- Takes the end of a torsion spring that helps to lift a lid.
- Datum: upper face of the lid's steel sheet, 1.5 thick, on which the part stands.
- The spring's leg is a straight wire of 2.7. It runs parallel to the sheet, with its centre 17.5 above it, and ends about 5 beyond the part's middle.
- The wire pushes away from the sheet, with up to 42 N when the lid is shut. It slides a little lengthwise as the lid turns through 100°, some 40,000 times in all.
- The leg is threaded in from one end during assembly.
- The lid's cover leaves 24 above the sheet.
- Damp air. Two to a lid, so 4,000 a year.

The wire only pushes upward and must slide, so a plain hole in a standing plate is enough. The plate is laser cut from 2.5 mm mild steel and welded to the lid's sheet, then powder coated with it against damp. In the hole the sliding wire wears the coat through, so the hole is greased when the leg is threaded in.

The hole is Ø3.4 for a 2.7 wire, which leaves play for threading and sliding. Its centre lies 17.15 above the sheet, a little below the wire's. The top of the hole therefore meets the wire just where the spring wants to lie, and the leg isn't bent sideways.

Above the hole 2.8 of metal remains, ample for 42 N. The plate is 21.7 high and stays under the cover. It widens from 8 at the top to 14 at the foot, which gives the weld its length and steadies the plate. The upper corners are rounded.

CAD program (OpenSCAD, mm):

```openscad
// Spring eye. z points up, and the upper face of the lid's sheet lies at z = LID_Z + SKIN = 222.5.

$fn = 96;

SKIN = 1.5;
HINGE_Z = 233;
LID_Z = 221;
LUG_T = 2.5;
SPRING_WIRE = 2.7;
SPRING_R = 7;

eye = HINGE_Z + SPRING_R + SPRING_WIRE / 2 - 1.7;

// The lug from the front: sharp corners at the foot, round ones at the top.
module outline() {
    foot = LID_Z + SKIN;
    hull() {
        offset(r = 3) offset(delta = -3)
            polygon([[-7, foot], [7, foot], [4, eye + 4.5], [-4, eye + 4.5]]);
        polygon([[-7, foot], [7, foot], [0, eye]]);
    }
}

rotate([90, 0, 0])
    linear_extrude(LUG_T, center = true)
        difference() {
            outline();
            translate([0, eye]) circle(d = 3.4);
        }
```
